- Seals round nine pins at the front of a power plug, and parts them from each other.
- Datum: front face of the plastic insulator that carries the seal; main key on +X.
- Pins 5.72 mm at (-0.8, 0); 3.61 mm at (7.9, ±8.7); 2.39 mm at (12, 0), (-1, ±10.8), (-8.7, ±7.7), (-12, 0). They come through from behind, out of holes 0.2 mm larger.
- Socket face of the receptacle: 2 mm ahead of the datum, with a recessed mouth round each socket.
- Metal shell round it: 32.6 mm bore. The outer joint is sealed elsewhere.
- Pins are replaced in service; 100 matings.
- -55 to 125 °C, wet.
- 50,000 a year.

The seal has to grip nine pins and stay put when they are pushed through or pulled out. I make it a silicone disc, 2 mm thick, moulded directly onto the primed insulator. The bond holds it and keeps its holes in line, so the rim needs no squeeze and can be 32.2 mm, clear of the shell.

Each hole is 85% of its pin: 4.86, 3.07 and 2.03 mm. At the back it opens over 0.5 mm to the size of the insulator's hole, which leads the pin in. Round each hole a cone stands 1 mm forward to press into the socket's mouth. Its radius falls from 1.3 mm outside the pin at the root to 0.5 mm at the tip.

CAD program (CadQuery, mm):

```python
"""Face seal. A disc moulded onto the front insulator, with a cone for the mouth of each socket.

Z = 0 is the disc's front face, 2 mm ahead of the insulator's; the cones point to -Z, the insulator is at Z = 2.
"""

import cadquery as cq

CONTACTS = {
    4: dict(pin=5.72),
    8: dict(pin=3.61),
    12: dict(pin=2.39),
}
CAVITIES = {
    4: [(-0.8, 0)],
    8: [(7.9, 8.7), (7.9, -8.7)],
    12: [(12, 0), (-1, 10.8), (-8.7, 7.7), (-12, 0), (-8.7, -7.7), (-1, -10.8)],
}
LEAD_IN = 0.5
PLAY = 0.2
SEAL_D, SEAL_T, CONE_H, CONE_TIP, CONE_ROOT = 32.2, 2, 1, 0.5, 1.3
SEAL_GRIP = 0.85  # a hole of the face seal is this share of its pin


def turned(*points):
    """A solid of revolution about Z from (radius, height) points."""
    return cq.Workplane("XZ").polyline(points).close().revolve(360, (0, 0, 0), (0, 1, 0))


def make_seal_hole(size):
    """Grips the pin, behind a lead-in."""
    pin = CONTACTS[size]["pin"] / 2
    grip, lead = pin * SEAL_GRIP, pin + PLAY / 2
    return turned((0, -CONE_H), (grip, -CONE_H), (grip, SEAL_T - LEAD_IN), (lead, SEAL_T), (0, SEAL_T))


seal = cq.Workplane("XY").circle(SEAL_D / 2).extrude(SEAL_T)
for size, places in CAVITIES.items():
    r, hole = CONTACTS[size]["pin"] / 2, make_seal_hole(size)
    cone = turned((0, -CONE_H), (r + CONE_TIP, -CONE_H), (r + CONE_ROOT, 0), (0, 0))
    for x, y in places:
        seal = seal.union(cone.translate((x, y, 0))).cut(hole.translate((x, y, 0)))

result = seal
```
